Behind a backlit mirror, four spacers form a closed ring that holds the glass off its backboard and carries a light strip round the outside. This is the horizontal one, two to a mirror and 12,000 a year.

The glass is 884 x 720 mm. Its back is 16 mm ahead of the board, including 1 mm of tape that is 25 mm wide. The ring's outer edge lies 30 mm inside the glass edge all round, to hide the strip. The strip is 8 mm wide and cannot follow a sharp corner. Two upright spacers, 40 mm wide and 580 mm long, close the ring between the horizontal ones.

Clips carry the 6.4 kg glass, so the spacers only steady it. The board is 6 mm thick, with screws 220 mm either side of the spacer's middle. The strip must be replaceable.

Flatness matters more than strength here, because the tape needs an even seat. I saw the spacer from 15 mm MDF, which with the tape fills the 16 mm exactly, and paint it so that the adhesive holds.

It is 824 mm long: the glass width less 30 mm at each side. The 40 mm width matches the upright spacers. It gives the 25 mm tape a full seat, and room for screws along the middle.

The two outer corners are rounded to 20 mm. The strip can then run round the whole ring in one piece, stuck to a 15 mm edge that is nearly twice its width. The inner corners stay square, since nothing bends round them.

Two 2.5 mm pilot holes take screws from behind the board. I use no glue there: with these screws out and the clips off, the spacers come away with the glass and the strip can be reached.

The part in OpenSCAD (millimetres):

```openscad
// Long spacer. The four close a ring, whose round corners back the LED strip.

$fn = 96;

PILOT = 2.5;
GLASS_W = 884;
SPACER_W = 40;
SPACER_T = 15;
SPACER_INSET = 30;
SPACER_SCREW = 220;
STRIP_R = 20;
LOOP_W = GLASS_W - 2 * SPACER_INSET;
BOTH = [-1, 1];

module profile() {
    difference() {
        hull() {
            for (s = BOTH)
                translate([s * (LOOP_W / 2 - STRIP_R), STRIP_R - SPACER_W / 2])
                    circle(r = STRIP_R);
            translate([-LOOP_W / 2, STRIP_R - SPACER_W / 2])
                square([LOOP_W, SPACER_W - STRIP_R]);
        }
        for (s = BOTH)
            translate([s * SPACER_SCREW, 0])
                circle(d = PILOT);
    }
}

module spacer() {
    translate([0, SPACER_T, 0])
        rotate([90, 0, 0])
            linear_extrude(height = SPACER_T)
                profile();
}

spacer();
```
